Six cable bundles, up to 23.5 mm thick, run forward under a cart from its switchgear and must stay off the floor and clear of moving wheels. Lengths are from the rear pair of M6 fixing screws; a second pair sits 423 mm ahead, and both pairs are 164 mm apart across the cart, on level bars. Bundles lie up to 100 mm to each side of the centre line. Some must be held as far as 813 mm ahead, beyond the last bar. Two drive units are taken out downward and need their way free: between them they leave 300 mm of width from 670 mm on, and at most 260 mm from 1,092 mm on. Allow 5 kg of cable a metre, with dust and oil, and 60 carts a year.

The carrier has to reach some 430 mm past its last support without drooping. A flat 2 mm sheet would sag about 6 mm there under the cables. With its sides folded up to 32 mm, the same sheet moves less than 0.1 mm. The rims also stand above the thickest bundle.

It is 250 mm wide, which leaves room outside the outermost ties, and 868 mm long. It ends 853 mm ahead of the rear screws, so it passes between the drive units only where they leave 300 mm.

Each tie point is a pair of 16 by 5 mm slots with a 10 mm bridge between them. The tie loops round the bridge, so no separate mounts are needed. The slots' edges are chamfered because ties and cables rub on them.

Galvanised sheet needs no paint, which saves a step. Laser cutting makes all 35 slot pairs with the outline. The edges of both are then broken by 0.4 mm while the blank is flat, and two folds finish the shape.

CAD program (CadQuery, mm):

```python
"""Cable tray. Its y runs forward along the cart from the cart's middle, so the rear screws are at y = -783; z = 0 is the underside, which lies on the bars. Each pair of slots leaves a bridge for a cable tie."""

import cadquery as cq

EDGE_BREAK = 0.4  # by 45 degrees, on the cut edges that a hand meets
SKIRT_HOLE_D = 7.5
COLUMNS = 4
CELL_W = 141
CELL_GAP = 1
COLUMN_PITCH = CELL_W + CELL_GAP
TRAY_T = 4
TRAY_W = COLUMNS * COLUMN_PITCH + 4 + 2 * TRAY_T
ROLLER_BAR_T = 30
TRACK_W = 15
TRACK_PLAY = 1
CRADLE_T = 6
CRADLE_INSIDE = TRAY_W / 2 + ROLLER_BAR_T + 2 * TRACK_PLAY + TRACK_W
CRADLE_W = 2 * (CRADLE_INSIDE + CRADLE_T)
BOX_X = -800
LANES = {  # for each bundle: thread of its cable gland and the gland's place across the cart, the bundle's place across this tray, ties here; places count to the left, which is -x
    "right signals": (25, -150, -100, 6), "right motor": (32, -90, -62, 7), "battery": (40, -30, -16, 2),
    "front": (25, 30, 24, 7), "left motor": (32, 90, 62, 7), "left signals": (25, 150, 100, 6),
}
DUCT_W, DUCT_H, DUCT_T, DUCT_XS, DUCT_SCREW_YS = 250, 32, 2, (BOX_X + 2, 70), (-82, 82)
BEARER_SCREW_AT = 17
DUCT_SCREW_XS = (BOX_X + BEARER_SCREW_AT, -CRADLE_W / 2 - BEARER_SCREW_AT)
FIRST_TIE_X, TIE_PITCH, TIE_SLOT, TIE_BRIDGE = -660, 115, (16, 5), 10

DUCT_SCREWS = [(y, x) for y in DUCT_SCREW_YS for x in DUCT_SCREW_XS]
BEND_R = 2 * DUCT_T  # outside the fold; the inside radius is DUCT_T


def tie_slots():
    side = (TIE_BRIDGE + TIE_SLOT[1]) / 2
    places = [
        (-lane + dx, FIRST_TIE_X + k * TIE_PITCH)
        for _, _, lane, ties in LANES.values()
        for k in range(ties)
        for dx in (-side, side)
    ]
    return cq.Workplane("XY").pushPoints(places).slot2D(*TIE_SLOT, 90).extrude(DUCT_T, both=True)


tray = (
    cq.Workplane("XZ", origin=(0, DUCT_XS[1], 0))
    .moveTo(-DUCT_W / 2, DUCT_H)
    .vLineTo(BEND_R)
    .tangentArcPoint((BEND_R, -BEND_R))
    .hLineTo(DUCT_W / 2 - BEND_R)
    .tangentArcPoint((BEND_R, BEND_R))
    .vLineTo(DUCT_H)
    .hLine(-DUCT_T)
    .vLineTo(BEND_R)
    .tangentArcPoint((-DUCT_T, -DUCT_T))
    .hLineTo(-DUCT_W / 2 + BEND_R)
    .tangentArcPoint((-DUCT_T, DUCT_T))
    .vLineTo(DUCT_H)
    .close()
    .extrude(DUCT_XS[1] - DUCT_XS[0])
)
# both ends, and the rims
tray = tray.faces("<Y or >Y or >Z").edges().chamfer(EDGE_BREAK)

# the box takes in the slots, but not the long edges of the floor
slot_area = cq.selectors.BoxSelector(
    (-DUCT_W / 2 + 10, DUCT_XS[0] + 10, -1), (DUCT_W / 2 - 10, DUCT_XS[1] - 10, DUCT_T + 1), boundingbox=True
)
tray = tray.cut(tie_slots()).edges(slot_area).edges("not |Z").chamfer(EDGE_BREAK)

tray = tray.cut(cq.Workplane("XY").pushPoints(DUCT_SCREWS).circle(SKIRT_HOLE_D / 2).extrude(DUCT_T, both=True))

result = tray
```
